- Closes a recapper's right side beside its drawer, and forms the lower rear corner of the side window. 60 a year.
- Datum: x from the middle, y from the front, z from the bench; mm.
- Outside: x 125.5, front corner R28, deck z 72 to 98, window back to y 194, upper part's joint at z 174.
- Drawer: side x 60, top z 98.
- Base plate: top z 26, M4 screw up at (92, 85).
- Upright: x 101 to 113, from y 203; M4 threads at y 264, z 92 and 120. Sensor leads leave it at y 215.5 and 242.5, z 146.
- Bulkhead: y 278 to 290, above z 100.
- Guard: 3 mm sheet, 6 inside the skin, held 3 deep.
- Steel cover: inner face x 124. Its edge runs along z 71 and up y 251, R29 between. Its peg slides 14 forward to y 266, z 162.5: welded foot 8 by 1.2, neck 6, head 10 from 4.8 off the cover, 7.5 long in all.
- Leaning hands; alcohol wipes.

Groove, T-slot, pillar and hollow underside all belong to one piece. At 60 a year a mould would not pay, so it is sintered in nylon, then filled and painted.

The inner edge stands at x 61, 1 mm from the drawer. The deck's skin is 4 mm over open pockets. A 14 mm pillar goes down to the base plate and takes a threaded insert for the screw. Behind the window a strip runs on to y 290 under the bulkhead, and steps round the upright with 0.5 mm of room.

Tabs fill the space between upright and cover. The two screws sit in counterbores with 5 mm under their heads, and the cover hides them. Above them the T-slot is open to the rear, with 0.3 mm of play round the peg. A pocket 18 mm high lets the sensor leads run back. The guard's groove has 0.3 mm of play, and the rims are bevelled or rounded.

CAD program (build123d, mm):

```python
"""Right deck."""

import functools
import math
from build123d import *

WIDTH = 251
SIDE = WIDTH / 2
CORNER = 28  # radius of the two front corners
GAP = 1  # joint between two covers
WALL, BLEND, GAP_R = 3, 1.2, 2  # shaped covers: their wall, their rounded rims, and the corners beside the drawer
SHEET = 1.52
COVER_IN = SIDE - SHEET
BAND_Z = 72
DECK_Z = 98
SEAM_Z, SEAM = 174, 2.5  # joint between the lower and upper covers
LINTEL_Z, BROW_Z, BAND_FALL = 283.5, 308, 8  # underside and top of the upper dark band, and its slope along the sides
BEVEL, BEVEL_REAR = 5, 10  # round the window
WINDOW_Y, WINDOW_R = 194, 10
SURROUND_Y, SURROUND_IN = 250, 114.5  # rear edge and inner face of the dark C
SOFFIT_Y = 72
GUARD_IN, GUARD_T, GROOVE, GROOVE_PLAY = 6, 3, 3, 0.3
PILLAR = (92, 85)  # under each deck
DECK_TABS = [(264, 92), (264, 120)]
LOWER_PEGS = [(266, 162.5)]
PEG_D, PEG_HEAD, PEG_NECK, PEG_L, PEG_PLAY, PEG_SLOT = 6, 10, 4.8, 7.5, 0.3, 7
PEG_FOOT_T = 1.2
BASE_Z = 14
PLATE = 12
FLOOR_Z = BASE_Z + PLATE
FRAME_IN = 101
FRAME_OUT = FRAME_IN + PLATE
UPRIGHT_Y = 203
BEAM_ROWS, BEAM_Z = (9, 12), 146  # the light beams between the uprights run along these rows of tubes, counted from the front
BULKHEAD_Y = 278
FIELD_Y = 193  # middle of the spindle field and of the rack
DRAWER_W = 120
GRID = 9
ROWS = 12
CLEAR = {3: 3.4, 4: 4.5, 5: 5.5, 6: 6.6}
SINK = {3: 6.5, 4: 8, 5: 10, 6: 11}  # counterbores for cap screws
LOW = (Align.CENTER, Align.CENTER, Align.MIN)
HIGH = (Align.CENTER, Align.CENTER, Align.MAX)
UP = (0, 0, 1)
DOWN = (0, 0, -1)
RIGHT = (1, 0, 0)
BACK = (0, 1, 0)
SIDES = (-1, 1)


def tan(degrees):
    return math.tan(math.radians(degrees))


def mirrored(half):
    """A whole outline from its right half."""
    return half + [(-p[0], *p[1:]) for p in reversed(half)]


def facing(way, *point):
    """A place whose z axis points that way."""
    return Plane(point, x_dir=BACK if way[0] else RIGHT, z_dir=way).location


def level(z, points, way=UP):
    return [facing(way, x, y, z) for x, y in points]


def flank(x, points, way=RIGHT):
    return [facing(way, x, y, z) for y, z in points]


def outline(corners):
    """A face from corners (x, y), or (x, y, radius) where they are rounded."""
    with BuildSketch(mode=Mode.PRIVATE) as sketch:
        Polygon(*[c[:2] for c in corners], align=None)
        for c in corners:
            if len(c) > 2:
                fillet(sketch.vertices().sort_by_distance((*c[:2], 0))[0], c[2])
    face = sketch.face()
    return face if face.normal_at().Z > 0 else -face


def prism(corners, start, end, plane=Plane.XY, mode=Mode.ADD):
    """Extrudes an outline between two heights over a plane."""
    extrude(plane.offset(start) * outline(corners), amount=end - start, dir=plane.z_dir, mode=mode)


def block(xs, ys, zs, r=0, mode=Mode.ADD):
    """A block between limits, its upright edges rounded by r."""
    (x0, x1), (y0, y1) = sorted(xs), sorted(ys)
    prism([(x, y, r) if r else (x, y) for x, y in ((x0, y0), (x1, y0), (x1, y1), (x0, y1))], *sorted(zs), mode=mode)


def rounds(places, d, length):
    with Locations(*places):
        Cylinder(d / 2, length, align=LOW)


def holes(places, d, depth, lead=0):
    """Holes into the face that each place lies on, with a lead-in."""
    with Locations(*places):
        Cylinder(d / 2, depth, align=HIGH, mode=Mode.SUBTRACT)
        if lead:
            Cone(d / 2, d / 2 + lead, lead, align=HIGH, mode=Mode.SUBTRACT)


def counterbored(places, m, depth, sink):
    holes(places, CLEAR[m], depth)
    holes(places, SINK[m], sink)


TAB_X, TAB_T = COVER_IN - 0.5, 5  # outer face of the tabs behind the covers, and what is left under a screw
INSERT_D, INSERT_L = 5, 6  # M4 heat-set inserts


def band_z(z, y):
    """Height at y of a line of the upper band that lies at z across the front."""
    return z - max(y - CORNER, 0) * tan(BAND_FALL)


def plan(inset, rear):
    """The housing seen from above, drawn in by inset."""
    return mirrored([(SIDE - inset, inset, CORNER - inset), (SIDE - inset, rear)])


def window(top, rear, radius, front=CORNER):
    """The side window (y, z), grown by top above and below and by rear behind."""
    y = WINDOW_Y + rear
    knee = [(CORNER, LINTEL_Z + top)] * (front < CORNER)
    return [(front, DECK_Z - top), (y, DECK_Z - top, radius), (y, band_z(LINTEL_Z + top, y), radius), *knee, (front, LINTEL_Z + top)]


def skin_edges(part):
    """The edges that lie in the housing's front and sides."""
    return part.edges().filter_by(lambda e: e.center().Y < CORNER - 1 or abs(e.center().X) > SIDE - 0.01)


def pane(play):
    """The guard without its gate, grown by play; it reaches into a groove all round."""
    with BuildPart(mode=Mode.PRIVATE) as part:
        prism(plan(GUARD_IN - play, SURROUND_Y), BAND_Z, BROW_Z)
        prism(plan(GUARD_IN + GUARD_T + play, SURROUND_Y), BAND_Z, BROW_Z, mode=Mode.SUBTRACT)
        prism(window(GROOVE + play, GROOVE + play, WINDOW_R + GROOVE + play, 0), -SIDE, SIDE, Plane.YZ, Mode.INTERSECT)
    return part.part


@functools.cache
def surround():
    """The dark frame as one solid: deck, upper band and the two C-shaped cheeks, bevelled round the window."""
    with BuildPart(mode=Mode.PRIVATE) as nose:
        prism(plan(0, 2 * CORNER), BAND_Z, DECK_Z)
        prism(plan(0, 2 * CORNER), LINTEL_Z, BROW_Z)
        rims = nose.edges().filter_by(lambda e: e.center().Y < 2 * CORNER - 1).group_by(Axis.Z)
        chamfer([e for rim in rims for e in rim if min(abs(e.center().Z - z) for z in (DECK_Z, LINTEL_Z)) < 0.01], BEVEL)
        split(bisect_by=Plane.XZ.offset(-CORNER), keep=Keep.TOP)
    with BuildPart(mode=Mode.PRIVATE) as part:
        prism([(CORNER, BAND_Z), (SURROUND_Y, BAND_Z, CORNER), (SURROUND_Y, band_z(BROW_Z, SURROUND_Y), CORNER), (CORNER, BROW_Z)], -SIDE, SIDE, Plane.YZ)
        inner, outer = window(0, 0, WINDOW_R), window(BEVEL, BEVEL_REAR, WINDOW_R + BEVEL)
        prism(inner, -SIDE, SIDE, Plane.YZ, Mode.SUBTRACT)
        for s in SIDES:
            loft([Plane.YZ.offset(s * (SIDE - BEVEL)) * outline(inner), Plane.YZ.offset(s * SIDE) * outline(outer)], ruled=True, mode=Mode.SUBTRACT)
        add(nose.part)
        at_window = lambda p: p.Y < WINDOW_Y + BEVEL_REAR + 1 and BAND_Z + 1 < p.Z < band_z(BROW_Z, p.Y) - 1
        fillet(skin_edges(part).filter_by(lambda e: not at_window(e.center())), BLEND)
        block((-SURROUND_IN, SURROUND_IN), (SOFFIT_Y, SURROUND_Y), (DECK_Z, BROW_Z), mode=Mode.SUBTRACT)
        add(pane(GROOVE_PLAY), mode=Mode.SUBTRACT)
    return part.part


def peg_slots(s, pegs):
    """T-slots in the tabs of one side, open to the rear and relieved for the weld: a cover's pegs slide forward into them."""
    for d, start, end in ((PEG_HEAD, 0, PEG_FOOT_T + PEG_PLAY), (PEG_D, 0, PEG_NECK), (PEG_HEAD, PEG_NECK - PEG_PLAY, PEG_L + PEG_PLAY)):
        with BuildSketch(Plane.YZ.offset(s * (COVER_IN - start)), mode=Mode.PRIVATE) as slots:
            with Locations(*[(y + PEG_SLOT / 2, z) for y, z in pegs]):
                SlotCenterToCenter(PEG_SLOT, d + 2 * PEG_PLAY)
        extrude(slots.sketch, amount=end - start, dir=(-s, 0, 0), mode=Mode.SUBTRACT)


BEAMS = [(FIELD_Y + GRID * (row - (ROWS + 1) / 2), BEAM_Z) for row in BEAM_ROWS]

edge = DRAWER_W / 2 + GAP
with BuildPart() as part:
    add(surround())
    prism([(edge, 0, GAP_R), (SIDE, 0), (SIDE, SURROUND_Y), (edge, SURROUND_Y)], BAND_Z, SEAM_Z - SEAM / 2, mode=Mode.INTERSECT)
    block((edge, FRAME_IN), (WINDOW_Y, BULKHEAD_Y + PLATE), (BAND_Z, DECK_Z))  # on to the bulkhead
    block((FRAME_IN - 0.5, SURROUND_IN), (UPRIGHT_Y - 0.5, BULKHEAD_Y + PLATE), (BAND_Z, DECK_Z), mode=Mode.SUBTRACT)
    for ys in ((18, PILLAR[1] - 8), (PILLAR[1] + 8, WINDOW_Y - 4)):  # hollow below
        block((edge + WALL, FRAME_OUT), ys, (BAND_Z, DECK_Z - WALL - 1), 6, Mode.SUBTRACT)
    block((edge + WALL, FRAME_IN - 0.5 - WALL), (WINDOW_Y, BULKHEAD_Y + PLATE - WALL), (BAND_Z, DECK_Z - WALL - 1), 6, Mode.SUBTRACT)
    rounds(level(FLOOR_Z, [PILLAR]), 14, BAND_Z - FLOOR_Z)
    holes(level(FLOOR_Z, [PILLAR], DOWN), INSERT_D, INSERT_L + 2)
    block((FRAME_OUT, TAB_X), (SURROUND_Y - 14, DECK_TABS[0][0] + 9), (DECK_TABS[0][1] - 9, DECK_TABS[1][1] + 9))  # tab behind the lower cover
    counterbored(flank(TAB_X, DECK_TABS), 4, TAB_X - FRAME_OUT, TAB_X - FRAME_OUT - TAB_T)
    (peg_y, peg_z), = LOWER_PEGS
    block((FRAME_OUT, TAB_X), (SURROUND_Y - 14, peg_y + PEG_SLOT), (peg_z - 9.5, peg_z + 8))  # tab for that cover's peg
    peg_slots(1, LOWER_PEGS)
    block((FRAME_OUT, SIDE - WALL), (BEAMS[0][0] - 8, SURROUND_Y), (BEAMS[0][1] - 9, BEAMS[0][1] + 9), mode=Mode.SUBTRACT)  # way for the beams' leads

result = part.part
```
